- An underwater vehicle holds on here while it plugs hoses into a control panel.
- Datum: the panel's lower left corner, seen from the front. The panel is 8 mm steel, 740 mm wide and 700 mm high. Its upper right corner is cut off, from 620 mm across at the top to 580 mm up at the side.
- Behind the panel there are 120 mm to the frame.
- Posts 30 mm across tie the panel to the frame there, at (60, 440), (60, 655), (718, 370) and (718, 530) mm.
- A plug receptacle 180 mm across sits behind the panel at (390, 500) mm.
- Five hoses 10 mm across run along behind the grip. The nearest three have their centre lines 60 mm behind the panel's back, 775, 790 and 805 mm up; two of them belong to the pipe clamps.
- The grip must be above the panel, with at least 60 mm of free height under it.
- Load: 2.2 kN pulling forward at the middle of the grip.
- Depth 1,050 m; four a year.

The pull has to reach the posts without bending the 8 mm panel. A tube in the shape of a U stands over the panel, and each leg runs down its back beside two posts. The legs' centre lines are 100 and 678 mm across, 40 mm from the posts' axes, which leaves 8 mm between tube and post. They overlap the panel by about 290 and 300 mm, for a long weld.

The grip's centre line is 785 mm up, so 68 mm stay free above the panel's edge. Its span is 578 mm. With simple supports, 2.2 kN gives 318 N m, and a 33.7 × 4 mm tube sees 128 MPa. S355 bears that with room for rough handling.

Two bends of 85 mm radius make it from one length, with no joint in the grip. The ends are open, so the tube floods and the depth can't crush it.

Behind the grip only 21 mm stay free to the nearest hoses, so a gripper that closes round the tube would crush them. The hoses' designer is asked to lead all five lower: over the panel's corner to the left of the rail, down, and across behind the panel in two rows, with centre lines 602 and 617 mm up. There they pass over the receptacle, which ends 590 mm up, and under the upper posts, and lie 78 mm below the panel's top edge. The rail needs no change for this, but no vehicle may hold on to it until the hoses are moved.

The model, in CadQuery:

```python
"""Panel rail. Open at both ends, so that it floods.
Seen from the front, X runs right and Y up; the panel's lower left corner is at (200, 1160). Z runs forward from the tube's centre line."""

import cadquery as cq

PANEL_RAIL = [(300, 1570), (300, 1945), (878, 1945), (878, 1500)]  # each leg is welded down the panel's back, beside two posts
PANEL_RAIL_D, PANEL_RAIL_WALL, PANEL_RAIL_R = 33.7, 4, 85  # for an ROV's 2.2 kN

start, top_left, top_right, end = PANEL_RAIL
radius = PANEL_RAIL_R
d = PANEL_RAIL_D
wall = PANEL_RAIL_WALL

path = (
    cq.Workplane("XY")
    .moveTo(*start)
    .lineTo(top_left[0], top_left[1] - radius)
    .tangentArcPoint((top_left[0] + radius, top_left[1]), relative=False)
    .lineTo(top_right[0] - radius, top_right[1])
    .tangentArcPoint((top_right[0], top_right[1] - radius), relative=False)
    .lineTo(*end)
)

result = (
    cq.Workplane("XZ", origin=(start[0], start[1], 0))
    .circle(d / 2)
    .circle(d / 2 - wall)
    .sweep(path)
)
```
